When a gauge's electronics slide onto its measuring cell, a spring on the circuit board has to touch the cell's high-voltage pin. Design that spring.

Distances are from the board's face, toward the cell, on the pin's axis. The pin is 2 mm thick. Its pointed tip stops at 1.9, and it has its full thickness from 2.9 on. It arrives along the axis. A ceramic end face lies at 8.9. An earthed tube with a 14 mm bore surrounds everything from 1.5 on, and must stay 3 mm away from the live spring.

The board is 1.6 mm thick and has two 0.9 mm holes, 2.2 mm to either side of the axis.

The current is below 0.5 mA at 2.8 kV, so the contact must stay free of films. It is parted and joined a few times a year, at 10 to 50 °C indoors. Yearly quantity 3,000.

2.8 kV would break through tarnish, but in small sparks that disturb so small a current, so the surface is gold. Beneath it is phosphor bronze strip, 0.2 mm thick, laser-cut and bent.

There are only some 9 mm between board and ceramic, so a straight leaf would be short and stiff. A hairpin folds the length: a 3 mm wide leaf rises to 7.8 mm, turns and comes back down beside the pin. Its slanting inner leg guides the pin's tip in. The knee touches at 3.8 mm, where the pin has its full thickness, and is pushed aside by about 0.5 mm. The force is to be tested.

At its foot the strip wraps into two cheeks, one on each side of the pin. Each stands on the board and has a tail 0.7 mm wide for its hole, so the spring can't twist on a single joint. All of it stays within 4 mm of the axis, which leaves 3 mm to the earthed tube.

CAD program (build123d, mm):

```python
"""Anode contact, drawn unloaded. Z = 0 is the board's face, and the cell lies toward -Z."""

from math import copysign
from build123d import *

PIN_TIP = 2
LEAF_T, LEAF_W, LEAF_R, CHEEK_U, CHEEK_H, FOOT_W = 0.2, 3, 0.5, 2.2, 1.3, 2.4
LEAF_TAIL = 0.7
TAIL_L = 2.6
HAIRPIN = [(2.7, -7.7), (1.2, -7.7), (0, -3.8), (0.7, -2.7)]  # (from the knee, from the board)
ANODE_KNEE = PIN_TIP / 2 - 0.5
ANODE_LIFT = 0.8
ANODE_PATH = [(ANODE_KNEE + v, z) for v, z in [(HAIRPIN[0][0], -ANODE_LIFT), *HAIRPIN]]
path = ANODE_PATH
tails_v = 0

v, z = path[0]
end = tails_v + copysign(FOOT_W / 2, tails_v - v)
with BuildPart(mode=Mode.PRIVATE) as spring:
    with BuildSketch():
        with BuildLine():
            FilletPolyline((-CHEEK_U, end), (-CHEEK_U, v), (CHEEK_U, v), (CHEEK_U, end), radius=LEAF_R + LEAF_T / 2)
        trace(line_width=LEAF_T)
    extrude(amount=TAIL_L, both=True)
    with BuildSketch(Plane.YZ):
        for width, top, height in ((4 * FOOT_W, z, CHEEK_H), (FOOT_W, 0, CHEEK_H), (LEAF_TAIL, TAIL_L, TAIL_L)):
            with Locations((tails_v, top - height / 2)):
                Rectangle(width, height)
    extrude(amount=LEAF_W, both=True, mode=Mode.INTERSECT)
    with BuildSketch(Plane.YZ):
        with BuildLine():
            FilletPolyline(*path, radius=LEAF_R + LEAF_T / 2)
        trace(line_width=LEAF_T)
    extrude(amount=LEAF_W / 2, both=True)

result = spring.part
```
